Two counter-turning brush rollers scrub a floor and throw litter backward into a hopper. They need a cover that guides the litter and ties the deck together. Heights are from the floor, lengths rearward from the front roller's axis.

- Rollers: 72 diameter, axes at 0 and 73, 36 high.
- Hopper rim: 113 to 155, 64 high. It lifts 6 to come out.
- End plates, welded on: inner faces 470 apart.
- Two lifting cheeks, welded on top: feet from 33 to 147, 93 high, 63 apart. The actuator can pull 500 N on them if the deck is caught.
- Spray pipe, 15 diameter: its back lies at -42, 55 high. Its eight jets, at 55 pitch, spray rearward.
- With the deck raised by 38, its lift links come down to 88 at -42 and 97 at 31, both measured on the deck as if it still stood at its working height.
- Disinfectant spray, constant wet.
- 300 a year.

One folded sheet can be roof, front wall and rear wall at once. I use 3 mm stainless 304, laser-cut and bent, because it is always wet and is welded to its neighbours.

Flat, the sheet would be a poor beam. With 250 N on each cheek about 200 mm from the end plate, 50 N m on 302 mm³ gives 167 MPa and a visible sag. The turned-down walls make it a channel.

The roof's flat top is 93 mm high and long enough for the cheeks' feet. It leaves 18 mm over the rear roller for litter to pass. Ahead of the cheeks it drops 14 mm, since a level roof would meet the lift links when the deck is raised.

The front wall stands 3 mm from the roller and ends 22 mm above the floor. The rear wall reaches down to 45 mm, behind the hopper's rim, so litter can't fly over. Eight 8 mm holes let the jets through.

The model, in build123d:

```python
"""Deck hood. The rollers lift the litter between them, and the hood leads it over the rear one into the hopper.
x runs across from the middle, y to the rear, z up from the floor; the front roller's axis lies at y = -99."""

from build123d import *

DECK_HALF = 235
DECK_T = 3
DECK_TOP = 93
DECK_Y = (-141, 60)
SPRAY_Z = 55
JETS = 8
JET_PITCH = 55
LINK_DECK = (-54, 112)
BEND_R = 1.75
CUT = Mode.SUBTRACT
ON_BASE = (Align.CENTER, Align.CENTER, Align.MIN)


def rod(d, start, end, mode=Mode.ADD):
    """A cylinder from one point to another."""
    way = Vector(end) - Vector(start)
    with Locations(Plane(start, z_dir=way)):
        Cylinder(d / 2, way.length, align=ON_BASE, mode=mode)


def folded(points, t, bend=BEND_R):
    """The section of a sheet bent along this middle line, whose radius is given in thicknesses."""
    with BuildSketch(mode=Mode.PRIVATE) as section:
        with BuildLine():
            FilletPolyline(*points, radius=bend * t)
        trace(line_width=t)
    return section.sketch


def jet_places():
    return [(k - (JETS - 1) / 2) * JET_PITCH for k in range(JETS)]


front, rear, top = DECK_Y[0] + DECK_T / 2, DECK_Y[1] - DECK_T / 2, DECK_TOP - DECK_T / 2
with BuildPart() as hood:
    extrude(Plane.YZ * folded([(front, 22), (front, top - 14), (LINK_DECK[0] - 14, top), (rear, top), (rear, 45)], DECK_T), DECK_HALF, both=True)
    for x in jet_places():
        rod(8, (x, DECK_Y[0], SPRAY_Z), (x, DECK_Y[0] + DECK_T, SPRAY_Z), CUT)

result = hood.part
```
